A robot's column must turn 180° each way from straight ahead and then meet a hard limit. A pin on the column pushes a loose lever from one abutment to the other, and this lever is the part to design.

Datum: pivot axis, at the top of the boss on which the lever rests; x points at the column's axis, 368 mm away.
- Pivot: shoulder screw 16 mm in diameter, 24 mm head, with its underside 26 mm above the boss.
- Pin: 30 mm in diameter, circling at 300 mm radius, its lower end 5 mm above the boss. The column's underside is at 45 mm.
- Abutment pads: 32 × 24 mm, centred 48 mm from the pivot and 16 mm above the boss. Their faces lie 15 mm outside lines at ±28° to x.
- The pin must find the lever at either end of its swing.
- Load: 11.9 kN from the pin, square to the lever's side.
- Dust and oil mist; 300 a year.

The pads' faces set the width: a straight bar 30 mm wide swings exactly 28° each way. It is milled from C45 flat bar, which needs no tooling, and zinc plated against rust.

Its length is 88 mm from the pivot. At full swing the middle of its nose still reaches to within 293 mm of the column's axis, inside the pin's path of 285 to 315 mm, so the pin always meets it and turns it over.

When the lever is stopped, the pin presses about 61 mm from the pivot, within the length of the pad behind it. The bar is therefore squeezed more than bent. The pad takes 11.9 × 61 / 48 = 15.1 kN and the pivot only about 3.2 kN.

The lever is 36 mm high, which gives 31 mm of contact with the pin and stays 9 mm below the column. The screw's head sits in a 25 mm counterbore with 0.2 mm of end play, so the lever swings freely.

The part in CadQuery (millimetres):

```python
"""Stop dog."""

import cadquery as cq

DOG_W = 30
DOG_L = 88
DOG_LOW = 131
DOG_TOP = 167
DOG_PIVOT_D = 16
DOG_PIVOT_L = 40
DOG_PIVOT_SEAT = 117

DOG_H, DOG_PIVOT_HEAD = DOG_TOP - DOG_LOW, DOG_PIVOT_SEAT + DOG_PIVOT_L

dog = (
    cq.Workplane("XY")
    .moveTo(0, -DOG_W / 2)
    .lineTo(DOG_L, -DOG_W / 2)
    .lineTo(DOG_L, DOG_W / 2)
    .lineTo(0, DOG_W / 2)
    .threePointArc((-DOG_W / 2, 0), (0, -DOG_W / 2))
    .close()
    .extrude(DOG_H)
    .edges("|Z and >X")
    .fillet(4)
    .faces(">Z")
    .workplane(origin=(0, 0, DOG_H))
    .cboreHole(DOG_PIVOT_D, 25, DOG_TOP - DOG_PIVOT_HEAD + 0.2)
)

result = dog
```
